The fixed contact of our 63 A breaker links the coil to a silver tip, and leads the arc away when up to 4,500 A is broken. Datum: the centre of the face under the tip; "ahead" is toward the breaker's front.

- **Tip:** 4 mm long, 5 wide. The moving arm comes from ahead, above it, and presses with 8.6 N.
- **Coil end:** flat, reaching 5.1 off mid-width, top face 6.7 below, from 6.5 to 11.4 ahead.
- **Arc plates:** a row of steel plates, 1.5 mm apart, stretches rearward from 2.3 ahead. They stand from 9.0 to 22.5 below. The arc must enter from above, with one foot on this part.
- **Support:** the case can hold the edges 4.3 ahead, level with the datum.
- **Room:** 11.2 wide between ceramic shields. A sliding bar passes 8.0 ahead, down to 4.7 below. The coil's steel yoke starts 12.2 ahead and must not be touched.

Quantity: 2,000,000 a year.

Coil tab, contact face and arc runner follow one another along the current's path, so I fold all three from a single copper strip, 11 x 1.2 mm. The section of 13.2 mm² runs at 63 / 13.2 = 4.8 A/mm².

- **Tab:** it lies on the coil's end, below the sliding bar, and stops 1.5 mm short of the yoke. Touching the yoke would bridge the coil.
- **Contact face:** the current reaches the tip from ahead and returns through the arm above it in the opposite direction. The two repel each other, which helps the arm open and drives the arc rearward.
- **Fold:** behind the tip the strip turns under in a round bend, so the arc's foot can run on without meeting an edge.
- **Runner:** the strip then slopes forward and goes down 4.2 mm ahead of the datum, 1.3 mm from the first plate. That is close to the gap between the plates.
- **Stiffness:** the tip overhangs the support by 4.3 mm, so its force gives 8.6 x 4.3 / 2.64 = 14 MPa, little even for soft copper.

The model, in FreeCAD:

```python
"""Fixed contact. Tab for the coil, contact face, horn and front arc runner.

X points ahead, Y up, and Z runs across the strip from its mid-width. The brief's datum lies at (23.7, 3.5, 0).
"""

import math

import FreeCAD as App
import Part
from FreeCAD import Vector

COIL = (2.8, 4.8, 3, 3.625, 8, 8)
COIL_AT = (40.5, -15.5)
YOKE_END = 35.9
STRIP_W = 11
FIXED_T = 1.2
FIXED_R = 1
FIXED_Y = 2.9
UPPER_TAB = COIL_AT[1] + COIL[2] * COIL[3] + (COIL[0] + FIXED_T) / 2
TAB_END = YOKE_END - 1.5  # clear of the yoke, which would bridge the coil
RUNNER_END = -17
FIXED = [(TAB_END, UPPER_TAB), (30.2, UPPER_TAB), (30.2, FIXED_Y), (16, FIXED_Y), (27.9, -4.5), (27.9, RUNNER_END)]
thickness = FIXED_T
width = STRIP_W
radius = FIXED_R
path = [Vector(x, y, -width / 2) for x, y in FIXED]


def strip_side(offset):
    """Edges of the rounded path, moved to its left by offset."""
    bend = radius + thickness / 2
    up = Vector(0, 0, 1)
    edges = []
    start = path[0] + up.cross((path[1] - path[0]).normalize()) * offset
    for before, corner, after in zip(path, path[1:], path[2:]):
        back = (before - corner).normalize()
        ahead = (after - corner).normalize()
        inward = (back + ahead).normalize()
        half = back.getAngle(ahead) / 2
        center = corner + inward * (bend / math.sin(half))
        tangent = bend / math.tan(half)
        left_turn = ahead.cross(back).z > 0
        r = bend - offset if left_turn else bend + offset
        arc_start = center + (corner + back * tangent - center) * (r / bend)
        arc_end = center + (corner + ahead * tangent - center) * (r / bend)
        edges.append(Part.LineSegment(start, arc_start).toShape())
        edges.append(Part.Arc(arc_start, center - inward * r, arc_end).toShape())
        start = arc_end
    end = path[-1] + up.cross((path[-1] - path[-2]).normalize()) * offset
    edges.append(Part.LineSegment(start, end).toShape())
    return edges


left = strip_side(thickness / 2)
right = strip_side(-thickness / 2)
tab_end = Part.makeLine(right[0].Vertexes[0].Point, left[0].Vertexes[0].Point)
runner_end = Part.makeLine(left[-1].Vertexes[-1].Point, right[-1].Vertexes[-1].Point)
profile = Part.Wire(left + [runner_end] + right[::-1] + [tab_end])

result = Part.Face(profile).extrude(Vector(0, 0, width))
Part.show(result)
```
